A rail carriage gets its power and signals through a drag chain that lies beside it. This arm reaches out from the carriage and takes the chain's moving end along.

Requirements, measured outward from the face of the carriage's steel side web:
- The chain's middle runs at 280 mm.
- The chain ends in a bracket with a flat top 4 mm thick, 152 mm wide and 48 mm along the travel. Its two 6.5 mm holes lie at 230 and 330 mm, in a row square to the travel.
- The bracket hangs under the arm and is fitted from below. Its top face is 56 mm under the carriage's top plate, which overhangs the web by 30 mm.
- Load: at most the whole chain with its cables, 11.5 kg + 4.6 m x 1.5 kg/m = 18 kg, or 180 N.
- Travel 7.3 m at 40 mm/s, indoors.
- One a year.

A flat cantilever is enough here. With the whole chain hanging on it, the arm carries 180 N at 280 mm, or 50 N m at the web. A plate 100 wide and 10 thick has a section modulus of 100 x 10² / 6 = 1670 mm³, so it sees 30 MPa and sags 0.8 mm at the chain. At 5 mm thickness the sag would be eight times as much, over 6 mm.

The thickness also serves the screws. The bracket's holes are matched by two M6 threads in the arm, so no nuts have to be held above it. An M6 x 10 screw passes the 4 mm bracket and has 6 mm left in the thread, one diameter.

The 100 mm width lies along the travel. There the plate stands on edge to the chain's drag, and its weld on the web is just as long.

S355 plate is laser-cut, tapped, welded to the web and painted with the threads masked.

The part in CadQuery (millimetres):

```python
"""Tow arm. x = 0 is the chain's middle, so the web's face lies at x = -280.

y = 0 is the edge toward the chain, and z = 0 the underside, where the bracket's top face lies.
"""

import cadquery as cq

GAUGE_X = 2380
TRUCK_W = 400
TRUCK_INSET = 30
CHAIN_X = 2830
CHAIN_W = 145
CHAIN_BOLTS = [(x, -25) for x in (-50, 50)]


def make_tow_arm():
    x0 = GAUGE_X + TRUCK_W / 2 - TRUCK_INSET - CHAIN_X
    x1 = CHAIN_W / 2
    return (
        cq.Workplane("XY", origin=(x0, -100, 0))
        .box(x1 - x0, 100, 10, centered=False)
        .faces(">Z")
        .workplane(origin=(0, 0, 0))
        .pushPoints(CHAIN_BOLTS)
        .hole(6)
    )


result = make_tow_arm()
```
